Two half shells close the gap between a robot's forearm and its gripper flange, and this is one of them; they turn ±110° with the hand while the forearm stands still. Counted along the wrist axis from the forearm's end face, which is about 70 mm across, the edge of the forearm's plastic cover stands up to 0.2 mm out, fixed screw heads reach up to 1.5 mm out at up to 28.6 mm radius, a 30 mm stem runs down the middle, and the 63 mm flange begins at 72 mm, with 2.5 mm clearance holes through 2.5 mm of metal on 19 mm radius, 30° above and below the horizontal, for 2.2 × 9.5 mm tapping screws from the gripper's side. The halves meet on the upright plane through the axis and bear only handling, the mould should open without slides, and 2,000 are needed a year.

This is a cover, so it is a 2.2 mm PC-ABS moulding, pulled sideways from the plane where the halves meet. It tapers from about 70 mm at the forearm to about 54 mm, inside the flange's rim.

It starts 0.6 mm from the forearm's end face, which leaves 0.4 mm to the edge of the forearm's cover, so that it turns free. Two ribs, 16 and 50 mm along, are bored to 30.2 mm and lie on the stem. They centre the half and stay clear of the fixed screw heads.

At the flange two lugs, 4.4 mm wide and 9 mm long, take the screws. They stand proud of the shell's edge, by 0.1 mm where the halves meet and, with the edge's draft, by 0.4 mm at the side, so the screws draw the lugs tight and not the thin rim. Their pilots, 1.8 mm wide and 8 mm deep, run along the axis and so across the pull. Drilling them in a jig saves slides.

A fine groove runs round at 36 mm, and the forearm end has a 3.4 mm deep notch at the top.

The part in build123d (millimetres):

```python
"""Wrist cone A."""

import math
from bisect import bisect
from functools import cache
from itertools import accumulate
from types import SimpleNamespace as Sizes
from build123d import *

WRIST = 72
SHELL = 2.2
DRAFT = 1.5
FAR = 600


def sin(angle):
    return math.sin(math.radians(angle))


def cos(angle):
    return math.cos(math.radians(angle))


def tan(angle):
    return math.tan(math.radians(angle))


def polar(r, angle):
    return r * cos(angle), r * sin(angle)


def even(rows, count):
    """Rows at even steps, on curves that pass through the given ones and never overshoot them."""
    steps = [math.hypot(b[0] - a[0], max(abs(v - u) for u, v in zip(a[1:3], b[1:3]))) for a, b in zip(rows, rows[1:])]
    rates = [[(v - u) / h for u, v in zip(a, b)] for a, b, h in zip(rows, rows[1:], steps)]
    slopes = [rates[0], *([2 * p * q / (p + q) if p * q > 0 else 0 for p, q in zip(a, b)] for a, b in zip(rates, rates[1:])), rates[-1]]
    run, out = [0, *accumulate(steps)], []
    for i in range(count):
        s = i * run[-1] / (count - 1)
        k = min(bisect(run, s), len(steps)) - 1
        t, h = (s - run[k]) / steps[k], steps[k]
        out.append([(1 + 2 * t) * (1 - t) ** 2 * a + t * (1 - t) ** 2 * h * p + t * t * (3 - 2 * t) * b + t * t * (t - 1) * h * q for a, b, p, q in zip(rows[k], rows[k + 1], slopes[k], slopes[k + 1])])
    return out


def spaced(fine, count):
    """Points along a fine polyline, closer together where it bends."""
    ways = [math.atan2(b[1] - a[1], b[0] - a[0]) for a, b in zip(fine, fine[1:])]
    turns = [0, *(abs(math.remainder(b - a, math.tau)) for a, b in zip(ways, ways[1:]))]
    lengths = [math.dist(a, b) for a, b in zip(fine, fine[1:])]
    run = [0, *accumulate(step / sum(lengths) + turn / 12 for step, turn in zip(lengths, turns))]
    spots = [(bisect(run, s := run[-1] * k / count) - 1, s) for k in range(1, count)]
    return [fine[0], *(tuple(a + (b - a) * (s - run[i]) / (run[i + 1] - run[i]) for a, b in zip(fine[i], fine[i + 1])) for i, s in spots), fine[-1]]


def arch(low, high, rise, across, up, up_high=None):
    """Half a section, from low to high and rise tall. Fullness across and up: 2 is an ellipse, 4 nearly square."""
    mid, half = (low + high) / 2, (high - low) / 2
    fine = [(mid - math.copysign(half, 90 - a) * abs(cos(a)) ** (2 / across), rise * abs(sin(a)) ** (2 / (up_high if up_high and a > 90 else up))) for a in range(1, 180)]
    return spaced([(low, 0), *fine, (high, 0)], 20)


def between(rows, s):
    """The value at s on straight lines through rows (s, value); it is level beyond their ends."""
    k = min(max(bisect(rows, (s,)), 1), len(rows) - 1)
    (s0, v0), (s1, v1) = rows[k - 1:k + 1]
    return v0 + (v1 - v0) * min(max((s - s0) / (s1 - s0), 0), 1)


def skin(sections, place, wall=0, creases=()):
    """Half a body, lofted through sections (s, [(u, h), ...]); place turns s, u, h into a point, and h = 0 is the parting.
    It leans in from the parting by DRAFT and runs on past it; wall gives the room inside, as one thickness or as rows (s, thickness)."""
    grid = [[Vector(s, u, h) for u, h in points] for s, points in sections]
    outward = math.copysign(1, grid[-1][0].X - grid[0][0].X)
    wires = []
    for i, row in enumerate(grid):
        before, after, top, moved = grid[max(i - 1, 0)], grid[min(i + 1, len(grid) - 1)], max(p.Z for p in row), []
        thick = between(wall, row[0].X) if isinstance(wall, tuple) else wall
        for j, p in enumerate(row):
            along = row[j + 1] - row[j - 1] if 0 < j < len(row) - 1 else Vector(0, 0, 1 if j == 0 else -1)
            normal = (after[j] - before[j]).cross(along).normalized() * outward
            moved.append(p - normal * (thick + tan(DRAFT) * p.Z * (1 - p.Z / top) ** 2))
        moved = [moved[0] * 2 - moved[1], *moved, moved[-1] * 2 - moved[-2]]
        if i in (0, len(grid) - 1):
            moved = [Vector(moved[1].X, p.Y, p.Z) for p in moved]
        points = [Vector(place(*p)) for p in moved]
        cuts = [0, *(k + 1 for k in creases), len(points) - 1]
        runs = [Edge.make_spline(points[a:b + 1], parameters=list(range(b - a + 1))) for a, b in zip(cuts, cuts[1:])]
        wires.append(Wire([*runs, Edge.make_line(points[-1], points[0])]))
    return Solid.make_loft(wires)


def slab(plane, start, end):
    """All that lies between two offsets of a plane."""
    return prism(plane, oblong(-FAR, FAR, -FAR, FAR), start, end)


def outline(points, ease=0):
    """A closed polygon; ease rounds each corner over that length, or over two fifths of a short side."""
    if not ease:
        return Wire.make_polygon(points)
    corners = [Vector(p) for p in points]
    bends = [[b + (a - b) * min(ease / (a - b).length, 0.4), b, b + (c - b) * min(ease / (c - b).length, 0.4)] for a, b, c in zip(corners[-1:] + corners, corners, corners[1:] + corners[:1])]
    return Wire([edge for bend, following in zip(bends, bends[1:] + bends[:1]) for edge in (Edge.make_bezier(*bend), Edge.make_line(bend[2], following[0]))])


def inset(points, by):
    """A polygon with every side moved inward."""
    turn = math.copysign(1, sum(a[0] * b[1] - a[1] * b[0] for a, b in zip(points, [*points[1:], points[0]])))
    corners, moved = [Vector(p) for p in points], []
    for a, b, c in zip(corners[-1:] + corners, corners, corners[1:] + corners[:1]):
        first, second = (Vector(0, 0, turn).cross(side).normalized() for side in (b - a, c - b))
        moved.append(tuple(b + (first + second) * (by / (1 + first.dot(second))))[:2])
    return moved


def prism(plane, points, start, end, ease=0, taper=0):
    """A polygon on a plane, drawn out from one offset to another; it has its size at offset 0 and tapers from there toward the end."""
    if not taper:
        return Solid.extrude(Face(plane.offset(start) * outline(points, ease)), plane.z_dir * (end - start))
    return Solid.make_loft([plane.offset(h) * outline(inset(points, math.copysign(1, end - start) * h * tan(taper)), ease) for h in (start, end)], ruled=True)


def oblong(u0, u1, v0, v1):
    return [(u0, v0), (u1, v0), (u1, v1), (u0, v1)]


def rod(start, end, d, end_d=None):
    """A cylinder or cone from one point to another."""
    way = Vector(end) - Vector(start)
    plane = Plane(start, z_dir=way)
    return Solid.make_cone(d / 2, end_d / 2, way.length, plane) if end_d else Solid.make_cylinder(d / 2, way.length, plane)


SIDE = Plane.YZ  # sketches in y and z; offsets run toward +x


def moulding(form):
    """A shell is its outside less its room, as far as the parting, with what stands out past the parting."""
    with BuildPart() as shell:
        add(form.outside)
        if form.room:
            add(form.room, mode=Mode.SUBTRACT)
        add(slab(form.parting, -FAR, 0), mode=Mode.SUBTRACT)
        if getattr(form, "beyond", None):
            add(form.beyond)
    return shell.part


CONE_ROWS = [(5, -35.5, 35, 35, 2, 2.2, 1.8), (-26, -32.5, 32, 32, 2, 2.15, 1.8), (-50, -30, 29, 29, 2, 2.1, 1.9), (-78, -27, 26, 26.5, 2, 2, 2)]


@cache
def cone_skin(way, wall=0):
    return skin([(y, arch(*row)) for y, *row in even(CONE_ROWS, 7)], lambda s, u, h: (way * h, s, u), wall)


CONE_GAP, CONE_NOTCH, CONE_LINE = 0.6, (4, 17), -36
SPOOL_D = 30
CONE_RIBS = (-16, -50)
CONE_SCREW_R = 19
CONE_SCREWS = (-30, 30, 150, 210)
CONE_LUG = (4.4, 9)


def parting_x(way):
    return Plane((0, 0, 0), x_dir=(0, 1, 0), z_dir=(way, 0, 0))


def drawn_x(points, way, reach=60, ease=0, taper=1):
    """An outline in y and z, drawn from just behind the parting at x = 0 toward one side, with draft."""
    return prism(SIDE, points, -way * 12, way * reach, ease, taper)


def cone_holes(way):
    """The pilot holes in a half's lugs; they look at the flange."""
    return [Pos(x, -WRIST, z) * Rot(X=90) for x, z in (polar(CONE_SCREW_R, a) for a in CONE_SCREWS) if way * x > 0]


@cache
def cone_form(way):
    """A half lies on the spool by two ribs; two screws from inside the gripper draw its lugs to the flange."""
    wide, long = CONE_LUG
    lugs = [drawn_x(oblong(-WRIST - 2, long - WRIST, z - wide / 2, z + wide / 2), way, taper=-0.55) for z in (hole.position.Z for hole in cone_holes(way))]
    seats = [drawn_x(oblong(-WRIST, 2 - WRIST, z - wide / 2, z + wide / 2), way, CONE_SCREW_R, taper=0) for z in (hole.position.Z for hole in cone_holes(way))]
    with BuildPart() as outside:
        add(cone_skin(way))
        add(drawn_x(oblong(0.1 - WRIST, -CONE_GAP, -FAR, FAR), way, taper=0.6), mode=Mode.INTERSECT)
        add(seats)
        add(drawn_x(oblong(CONE_LINE - 0.2, CONE_LINE + 0.2, -FAR, FAR), way, taper=-0.6) - cone_skin(way, 0.55), mode=Mode.SUBTRACT)
    with BuildPart() as room:
        add(cone_skin(way, SHELL))
        add([drawn_x(oblong(y - 0.6, y + 0.6, -FAR, FAR), way, taper=-0.55) for y in CONE_RIBS] + lugs, mode=Mode.SUBTRACT)
        add(rod((0, 2, 0), (0, -WRIST - 2, 0), SPOOL_D + 0.2))
        add(drawn_x(oblong(-CONE_NOTCH[0], 10, CONE_NOTCH[1], 60), way))
    return Sizes(outside=outside.part, room=room.part, parting=parting_x(way))


way = 1

with BuildPart() as cone:
    add(moulding(cone_form(way)))
    add([at * rod((0, 0, 0), (0, 0, 1 - CONE_LUG[1]), 1.8) for at in cone_holes(way)], mode=Mode.SUBTRACT)

result = cone.part
```
